A cover over the camera of a small quadcopter, set by hand a little forward or back and then clamped. Datum in mm: floor z = 0, craft's middle x = 0, nose to -y; positions are (y, z).

It hangs between two metal side walls with inner faces at x = ±12.4. In each wall, an M2 screw from outside at (-51.5, 42.2) can slide ±1.2. A second slot, 2.2 wide, runs along y at (-41, 41). It opens upward 3.2 further back, to guide the cover and stop it from turning. The walls are 2.5 thick.

Beneath, the camera's holder floats on rubber. Its sides reach x = 11.5, with top edges at z = 38.6 near y = -57, falling to 37.1 at y = -50 and climbing to 38.5 at y = -42; behind that they rise to 42.6, but there they reach only x = 9.4. Don't touch them. Behind y = -47 a transmitter, within x = ±6.5, rises to z = 49.5. The camera gets warm. Expect knocks from above. 3,000 a year.

I choose PC-ABS, moulded: tough enough for knocks, and free to follow a faceted shell. The skin is 1.15 thick and rises toward the rear, to a crown near z = 54. A slit and a larger window on each side of the middle let warm air out. The skin ends near y = -47, and its crown stays above the transmitter's top.

Two tabs hang down inside the walls, with flat outer faces at x = 12.4 that the screws clamp. Each has a 5.4 boss for a brass heat-set insert, 3 long, because plastic threads would wear with repeated setting.

A peg on each tab, 2 across and 1.6 long, sits 10.5 behind the screw. It drops into the wall's slot and slides forward, so one screw a side is enough to hold the angle.

The tabs end at z = 39.4, and their front lower corners are rounded by 4 to clear the floating holder. Tabs, pegs and insert holes face sideways, so the mould needs two side cores.

CAD program (CadQuery, mm):

```python
"""Hood."""

import math
import cadquery as cq

SIDES = (1, -1)
INSERT_KNURL = 3.4
INSERT_BITE = 0.4
HOOD_INSERT_L = 3
INSERT_HOLE = INSERT_KNURL - INSERT_BITE
INSERT_SEAT = (INSERT_HOLE / 2, INSERT_HOLE / 2 - 0.04)  # radii at mouth and floor
DRAFT = 1
FRAME_IN = 12.4
HOOD_SCREW = (-51.5, 42.2)
GUIDE_PITCH = 10.5
GUIDE_Z = 41
GUIDE_PEG = (2, 1.6)
GUIDE = (HOOD_SCREW[0] + GUIDE_PITCH, GUIDE_Z)
HOOD = [(-76.4, 3.9, 50, 9.1, 46.1, 45.6), (-62.3, 4.6, 53.3, 11, 48.1, 47.2), (-45.2, 8.1, 54.1, 13.1, 50.2, 48.9)]
HOOD_T, HOOD_BRIM, HOOD_CUT = 1.15, 19, 46
HOOD_PLAN = [(3.9, -75.4), (9.7, -71.7), (11.8, -70), (14.7, -47.7), (10.6, -47.7), (8, -46.2), (5.6, -46.2), (4.2, -47.6)]
HOOD_VENT = [(0.55, -61.5), (3.5, -61.5), (4.1, -49.6), (0.55, -49.6)]
HOOD_WINDOW = [(4.6, -62), (9.9, -60.3), (10.9, -52.5), (7.8, -50.4), (5.2, -49.6)]
HOOD_TAB_T, HOOD_BOSS_D, HOOD_TAB_LOW, HOOD_TAB_R = 1.4, 5.4, 39.4, 4  # the tab's front corner is rounded to clear the camera's floating holder
HOOD_TAB = [(-58, 55), (-57.7, HOOD_TAB_LOW), (GUIDE[0] + 1.6, HOOD_TAB_LOW), (GUIDE[0] + 1.6, GUIDE_Z + 1.6), (HOOD_PLAN[3][1], 44.6), (HOOD_PLAN[3][1], 55)]


def both(half):
    """The points of one side, then their mirror images."""
    return list(half) + [(-x, y) for x, y in reversed(half)]


def level(z):
    return cq.Workplane("XY", origin=(0, 0, z))


def flank(x):
    return cq.Workplane("YZ", origin=(x, 0, 0))


SLOPE = math.tan(math.radians(DRAFT))


def under_hood(depth):
    """All that lies more than depth under the hood's outer face."""
    sections = []
    for y, crown_x, crown_z, shoulder_x, shoulder_z, brim_z in HOOD:
        half = [(HOOD_BRIM, 30), (HOOD_BRIM, brim_z - depth), (shoulder_x - depth / 3, shoulder_z - depth), (crown_x - depth / 3, crown_z - depth)]
        sections.append(cq.Wire.makePolygon([cq.Vector(x, y, z) for x, z in both(half)], close=True))
    return cq.Workplane(obj=cq.Solid.makeLoft(sections, True))


def beside_tab():
    """All that lies inboard of the left tab, whose inner face has draft."""
    lean = [(FRAME_IN - HOOD_TAB_T + (HOOD_SCREW[1] + 2 - z) * SLOPE / 2, z) for z in (20, 70)]
    return cq.Workplane("XZ").polyline(lean + [(0, 70), (0, 20)]).close().extrude(90, both=True)


def hood_seat():
    """The hole for the left insert."""
    seat = cq.Solid.makeCone(*INSERT_SEAT, HOOD_INSERT_L + 0.1, pnt=cq.Vector(FRAME_IN, *HOOD_SCREW), dir=cq.Vector(-1, 0, 0))
    return cq.Workplane(obj=seat)


tab = flank(FRAME_IN).polyline(HOOD_TAB).close().extrude(-3)
tab = tab.edges("|X").edges("<Z").edges("<Y").fillet(HOOD_TAB_R)
tab = tab.edges("|X").edges(">Y").fillet(1)
tab = tab.cut(beside_tab())

# the insert's boss runs up to the skin
y, r = HOOD_SCREW[0], HOOD_BOSS_D / 2
boss = (
    flank(FRAME_IN)
    .polyline([(y - r - 0.2, 55), (y - r, HOOD_TAB_LOW), (y + r, HOOD_TAB_LOW), (y + r + 0.2, 55)])
    .close()
    .extrude(-HOOD_INSERT_L)
    .edges("|X")
    .edges("<Z")
    .fillet(r - 0.2)
)
lean = [(FRAME_IN - HOOD_INSERT_L + (HOOD_SCREW[1] + 2 - z) * SLOPE * 0.6, z) for z in (HOOD_SCREW[1] + 2, 30)]
beside_boss = cq.Workplane("XZ").polyline(lean + [(0, 30)]).close().extrude(90, both=True)
peg = flank(FRAME_IN).center(*GUIDE).circle(GUIDE_PEG[0] / 2).extrude(GUIDE_PEG[1]).faces(">X").edges().chamfer(0.3)
tab = (
    tab.union(boss)
    .cut(beside_boss)
    .cut(under_hood(-10).cut(under_hood(HOOD_T / 2)))
    .union(peg)
    .cut(hood_seat())
)

hood = (
    under_hood(0)
    .cut(under_hood(HOOD_T))
    .intersect(level(35).polyline(both(HOOD_PLAN)).close().extrude(25))
    .union(tab)
    .union(tab.mirror("YZ"))
)
for opening in (HOOD_VENT, HOOD_WINDOW):
    for side in SIDES:
        points = [(side * x, y) for x, y in opening]
        hood = hood.cut(level(HOOD_CUT).polyline(points).close().extrude(12).edges("|Z").fillet(0.3))

result = hood
```
